Each motor of a 10-inch quadcopter sits on one of these, clamped at its root between two plates. 40,000 are needed a year, one form for all four corners.

Datum: frame centre, x sideways, y to the nose, mm.
- Motor axis at (165.5, 134.5), arm at 35 degrees to x. Four M3 on a 19 circle, at 45 degrees to the arm; 8 mm shaft retainer; M3 guard screw 10.5 outboard.
- Plates grip from 168 inboard of the motor; their edge crosses y = 0 at x = 20.
- M3 clamp screws at (23, 25.5) and (23, 35.5); M3 screw at (0, 23.5), shared with the next arm.
- Screw head, 5.5 across, at (15.25, 15.25); another, 5.7 across, at (13, 46.5).
- Neighbouring arms begin at x = 0 and y = 0.
- Must draw out lengthwise with only its two clamp screws removed.
- Thrust 40 N, movement 4 mm at most; 200 N knock at the tip.

Stiffness decides the section. With 7 mm carbon-epoxy of 55 GPa and a 13 mm blade, 40 N at 168 mm gives 40 x 168³ / (3 x 55,000 x 372) = 3.1 mm. At 6 mm thick it would be 4.9. The arm is routed from sheet with the main fibres lengthwise, and widens toward the root, where screw holes cut into it.

The root is a fork. A 5.8 mm throat takes the 5.5 mm screw head, and a 3.2 mm half notch takes the shared screw. Both open along the arm, so it slides in and stops with its holes in line. The prongs butt against the neighbouring arms with 0.05 mm off each face, and a rounded front corner passes the other screw head on the way out.

The motor pad is about 25 mm wide, with a 9 mm centre hole and a small window toward the tip. Holes go straight through and both faces have the same 0.3 mm chamfer, so an arm turned over serves the opposite hand.

CAD program (build123d, mm):

```python
"""Arm. The origin is on the motor axis, x outward along the arm.

The ROOT_ corners, ARM_SCREWS, LOCK_Y and the motor's place are measured from the frame centre; on_arm converts them.
"""

from build123d import *

ARM_T = 7
EDGE = 0.3  # chamfer on the edges of both faces: it spares the wiring and leads screws in
M3_CLEAR = 3.2
MOTOR_CIRCLE = 19  # "19 x 19" motor base: four M3 on a 19 mm circle
STACK = 30.5  # 30.5 x 30.5 board pattern, M3
MOTOR_X, MOTOR_Y = 165.5, 134.5
ARM_ANGLE = 35
ARM_SCREWS = [(23, 25.5), (23, 35.5)]
LOCK_Y = 23.5  # the centre-line screws, each between two roots
ARM_W = 13
ARM_TAPER_X, ARM_TAPER_R = -125, 200  # from here the arm widens toward its root
MOTOR_PAD = [(-15.5, ARM_W / 2, 9), (-10, 12.8, 3), (-1, 11, 8), (8, 12.8, 3), (11, 9.5, 2), (18, 8, 20), (25.5, 4, 6)]
SHAFT_HOLE_D = 9
SHAFT_NOTCH_L = 12.5
GUARD_HOLE_X = 10.5  # for a skid or tip guard
TIP_WINDOW = [(14.5, 0, 4), (13, 4.5, 1.2), (23, 0, 1.2)]
ROOT_PLAY = 0.05  # off each butting face
ROOT_FRONT = [(8, 33.5, 22), (ROOT_PLAY, 33.5, 0.5)]  # the corner passes a standoff screw's head as the arm is drawn out
ROOT_FORK = [(ROOT_PLAY, 18.5, 0.5), (13.5, 14, 0), (13.5, ROOT_PLAY, 0.5)]
ROOT_BACK = [(19.5, ROOT_PLAY, 0.5), (20.5, 11, 25), (32, 30.5, 20), (43, 40, 60)]  # its inner end lies under the clamp plate
THROAT_L, FORK_R = 7, 2
THROAT_PLAY = 0.3  # round the head of a stack screw, which is the arm's pilot
CAP_D = 5.5


def across_y(half):
    """All corners of an outline whose halves mirror each other at y = 0."""
    return half + [(x, -y, r) for x, y, r in reversed(half) if y]


def on_arm(x, y, *radius):
    """A place in the plan of the frame, in the arm's own coordinates."""
    spot = Vector(x - MOTOR_X, y - MOTOR_Y).rotate(Axis.Z, -ARM_ANGLE)
    return (spot.X, spot.Y, *radius)


def outline(corners):
    """A face bounded by straight lines and the arcs that round its corners."""
    with BuildSketch() as sketch:
        with BuildLine():
            FilletPolyline([(x, y) for x, y, _ in corners], radius=[r for _, _, r in corners], close=True)
        make_face()
    face = sketch.face()
    return face if face.normal_at().Z > 0 else -face


def face_edges(part):
    """The edges of a plate's two flat sides."""
    levels = part.edges().group_by(Axis.Z)
    return levels[0] + levels[-1]


root = [on_arm(*corner) for corner in ROOT_FRONT + ROOT_FORK + ROOT_BACK]
blade = across_y([(ARM_TAPER_X, ARM_W / 2, ARM_TAPER_R), *MOTOR_PAD])
blank, window = outline(root + blade[::-1]), outline(across_y(TIP_WINDOW))
throat, notch = Vector(on_arm(STACK / 2, STACK / 2)), Vector(on_arm(0, LOCK_Y))
mouth = throat - Vector(THROAT_L, 0)
with BuildPart() as arm:
    with BuildSketch() as plan:
        add(blank)
        # Throat and notch open along the arm: it slides home onto a stack screw's head and a centre-line screw
        SlotCenterPoint(mouth, throat, CAP_D + THROAT_PLAY, mode=Mode.SUBTRACT)
        fillet(plan.vertices().sort_by_distance(mouth)[:2], FORK_R)
        SlotCenterPoint(notch - Vector(M3_CLEAR, 0), notch, M3_CLEAR, mode=Mode.SUBTRACT)
        Circle(SHAFT_HOLE_D / 2, mode=Mode.SUBTRACT)
        SlotOverall(SHAFT_NOTCH_L, M3_CLEAR, mode=Mode.SUBTRACT)
        add(window, mode=Mode.SUBTRACT)
    extrude(amount=ARM_T)
    with PolarLocations(MOTOR_CIRCLE / 2, 4, start_angle=45):
        Hole(M3_CLEAR / 2)
    with Locations((GUARD_HOLE_X, 0), *[on_arm(*screw) for screw in ARM_SCREWS]):
        Hole(M3_CLEAR / 2)
    chamfer(face_edges(arm), EDGE)

result = arm.part
```
